Inside a plastic hand knob sits a core that joins it to a height spindle. The spindle has a 20 mm shoulder; above it a 14 mm seat runs up for 37 mm, followed by an M12 thread for a cap nut 18 mm across flats. A 5 x 5 x 20 mm key stands 2 mm out of the seat. Below the core lies a bronze washer, 20.2 mm inside and 34 mm outside. When the press closes, this washer pushes up with 2.5 kN, which must reach the nut without loading the plastic. The hand turns the knob with up to 5 N m. Yearly need: 1,000.

The core is a strut between washer and nut, so it is steel over its full height. At 40 mm it stands 3 mm above the spindle's seat, so the cap nut clamps the hub and not the spindle's own step.

The 14 mm bore leaves the nut a ring from 14 to 18 mm to sit on. Less the keyway, that is about 90 mm², or 28 MPa at 2.5 kN. The 26 mm outside bears on the washer over 210 mm², or 12 MPa, and leaves 3.7 mm of wall behind the keyway.

The keyway is 5.05 mm wide and runs right through, so it can be broached in one pass. 5 N m at the 7 mm radius is 714 N, or 24 MPa on the key's side, less its round ends. The hub is turned from free-cutting steel and zinc plated; the plastic is moulded round it.

The part in CadQuery (millimetres):

```python
"""Knob hub. Steel insert: it carries the pressing force past the phenolic.

Its outside is knurled, so that the phenolic can't turn on it; the knurl is not drawn.
"""

import cadquery as cq

HUB_D = 26
HUB_BORE = 14
HUB_H = 40
KEY_W = 5
KEYWAY_W, KEYWAY_TO = KEY_W + 0.05, HUB_BORE / 2 + 2.3  # DIN 6885, sliding fit

keyway = cq.Workplane("XY").box(KEYWAY_TO, KEYWAY_W, HUB_H, centered=(False, True, False))

hub = (
    cq.Workplane("XY")
    .circle(HUB_D / 2)
    .circle(HUB_BORE / 2)
    .extrude(HUB_H)
    .cut(keyway)
)

result = hub
```
